This is the fixed outer body of a cycloidal robot reducer. Heights are from its mounting face, positive toward the output.

- Robot housing: seat 145 mm across; 122 H7 bore below it, 28 mm deep, sealed by an O-ring 118 × 2; sixteen M6 bolts on a 133 mm circle, heads on the output side; two 5 mm pins on that circle, midway between bolts, 112.5 degrees apart.
- Forty loose steel pins, 4 mm by 18.2 mm, stand on a 104 mm circle around height 3. They must be free to turn, and are placed within 0.02 mm.
- Two main bearings, 115 mm outside and 13 mm wide, face each other at -6.2 and 12.2 mm. The upper takes 23 kN sideways in an emergency stop, when the pins pass 833 N m.
- A shaft seal, 117 mm outside and 7 mm wide, ends at 36 mm.
- The arm turns above 37 mm.
- 50,000 a year.

The pins, both bearings and the seal must share one axis, so one steel body holds them all. A forged ring of toughened 42CrMo4 is turned, and its seats are ground last, located from the pin grooves.

The pins need half-round grooves. I ream them as full 4 mm holes, then bore the land to 104 mm, through their centres; a reamer in a half hole would wander. The land is 18.4 mm wide. Its two faces stop the bearings, which in turn shut the pins in with 0.2 mm of end play.

The O-ring groove has a 119 mm floor, which squeezes the 2 mm cord by 25%. It lies 2 to 4.7 mm below the flange, where the thick land backs it. Further down, behind the bearing seat, only 2 mm of wall would remain.

The seal stops on a flat shoulder at 29 mm. The 0.5 mm fillet beside the flange ends where the M6 heads begin. The same fillet under the flange would hold the case up to 0.5 mm off a sharp-edged bore, and the O-ring stands 0.5 mm proud of the bore all round. So I ask the housing's designer for a lead-in at the bore's mouth: 123.2 mm across, narrowing at 20 degrees to the axis over 1.65 mm. It clears the fillet, takes in the O-ring at its full 123 mm, and ends 0.35 mm short of the O-ring groove.

The model, in build123d:

```python
"""Case. z = 0 lies 24 mm below the mounting face (FLANGE_BOTTOM), and z rises toward the output."""

import math
from build123d import *

PINS = 40
PIN_CIRCLE = 104
PIN_D = 4
MAIN_OD = 115
MAIN_W = 13
OUTER_SEAT = MAIN_OD + 0.01  # each outer ring is matched to slide in with 0.010 to 0.014; the preload of 6.5 kN swells it by 0.015, so it works without play
SEAL_OD, SEAL_W = 117, 7
CASE_TOP, FLANGE_TOP, FLANGE_BOTTOM = 60, 42, 24
MIDDLE = 27  # of the pins and their land
LAND_W = 18.4  # of the pin land between the main bearings
LAND_BOTTOM, LAND_TOP = MIDDLE - LAND_W / 2, MIDDLE + LAND_W / 2
CASE_BOTTOM = LAND_BOTTOM - MAIN_W  # flush with the lower bearing
SMALL_EDGE, EDGE, LEAD_IN, DRILL_POINT = 0.3, 0.4, 0.5, 140
CORNER = 0.5  # at the foot of a turned shoulder
FLANGE_D, SPIGOT_D, SPIGOT_FILLET = 145, 122, 0.5  # the fillet ends at the M6 heads; under the flange it needs the lead-in asked for at the mouth of the housing's bore
BOLTS, BOLT_CIRCLE, BOLT_HOLE, BOLT_EDGE = 16, 133, 6.6, 0.2  # for M6, ISO 273 medium
FLANGE_PIN_ANGLES = (270, 22.5)  # midway between two bolts
FLANGE_PIN_D, FLANGE_PIN_SINK = 5, 8
LAND_D = PIN_CIRCLE  # the grooves are half round
SEAL_SEAT, SEAL_CORNER = CASE_TOP - SEAL_W, 0.3  # a flat shoulder stops the seal
O_GROOVE_D, O_GROOVE_W, O_GROOVE_TOP = 119, 2.7, 22  # 25 % squeeze; the pin land backs it


def polar(radius, degrees):
    return radius * math.cos(math.radians(degrees)), radius * math.sin(math.radians(degrees))


BOLT_PLACES = [polar(BOLT_CIRCLE / 2, (k + 0.5) * 360 / BOLTS) for k in range(BOLTS)]
FLANGE_PIN_PLACES = [polar(BOLT_CIRCLE / 2, a) for a in FLANGE_PIN_ANGLES]
PIN_PLACES = [polar(PIN_CIRCLE / 2, k * 360 / PINS) for k in range(PINS)]


def half_section(*corners):
    """The section of a turned shape: (diameter, z), with a third number for a chamfer or, if negative, a radius."""
    with BuildSketch(Plane.XZ) as section:
        Polygon(*[(c[0] / 2, c[1]) for c in corners], align=None)
        for d, z, *size in corners:
            if size:
                corner = section.vertices().sort_by_distance((d / 2, z, 0))[0]
                chamfer(corner, size[0]) if size[0] > 0 else fillet(corner, -size[0])
    return section.sketch


def drilled(d, depth, mouth, core=None, point=True):
    """A blind hole down from z = 0 with a countersunk mouth, and the drill's point or a flat floor; core: (diameter, depth) of the drill before a tap or reamer."""
    end_d, end = core or (d, depth)
    step = [(d, -depth), (end_d, -depth)] if core else []
    cone = end_d / 2 / math.tan(math.radians(DRILL_POINT / 2)) if point else 0
    with BuildPart() as hole:
        revolve(half_section((0, 0), (mouth, 0), (d, (d - mouth) / 2), *step, (end_d, -end), (0, -end - cone)), Axis.Z)
    return hole.part


low, high = O_GROOVE_TOP - O_GROOVE_W, O_GROOVE_TOP
o_groove = [(SPIGOT_D, low), (O_GROOVE_D, low), (O_GROOVE_D, high), (SPIGOT_D, high)]
groove = drilled(PIN_D, LAND_W, PIN_D + 2 * SMALL_EDGE, point=False)
with BuildPart() as case:
    revolve(half_section(
        (OUTER_SEAT, CASE_BOTTOM, LEAD_IN), (SPIGOT_D, CASE_BOTTOM, LEAD_IN), *o_groove, (SPIGOT_D, FLANGE_BOTTOM, -SPIGOT_FILLET),
        (FLANGE_D, FLANGE_BOTTOM, EDGE), (FLANGE_D, FLANGE_TOP, EDGE), (SPIGOT_D, FLANGE_TOP, -SPIGOT_FILLET),
        (SPIGOT_D, CASE_TOP, EDGE), (SEAL_OD, CASE_TOP, EDGE), (SEAL_OD, SEAL_SEAT, -SEAL_CORNER), (OUTER_SEAT, SEAL_SEAT, SMALL_EDGE),
        (OUTER_SEAT, LAND_TOP, -CORNER), (LAND_D, LAND_TOP), (LAND_D, LAND_BOTTOM), (OUTER_SEAT, LAND_BOTTOM, -CORNER)), Axis.Z)
    with Locations(Plane.XY.offset(LAND_BOTTOM).rotated((180, 0, 0))), Locations(*PIN_PLACES):
        add(groove, mode=Mode.SUBTRACT)  # pin grooves, with a lead-in on the motor side
    with Locations((0, 0, FLANGE_TOP)):
        with Locations(*BOLT_PLACES):
            CounterSinkHole(BOLT_HOLE / 2, BOLT_HOLE / 2 + BOLT_EDGE, FLANGE_TOP - FLANGE_BOTTOM, 90)
        with Locations(*FLANGE_PIN_PLACES):
            Hole(FLANGE_PIN_D / 2, FLANGE_TOP - FLANGE_BOTTOM)
            CounterSinkHole(BOLT_HOLE / 2, BOLT_HOLE / 2 + BOLT_EDGE, FLANGE_PIN_SINK, 90)

result = case.part
```
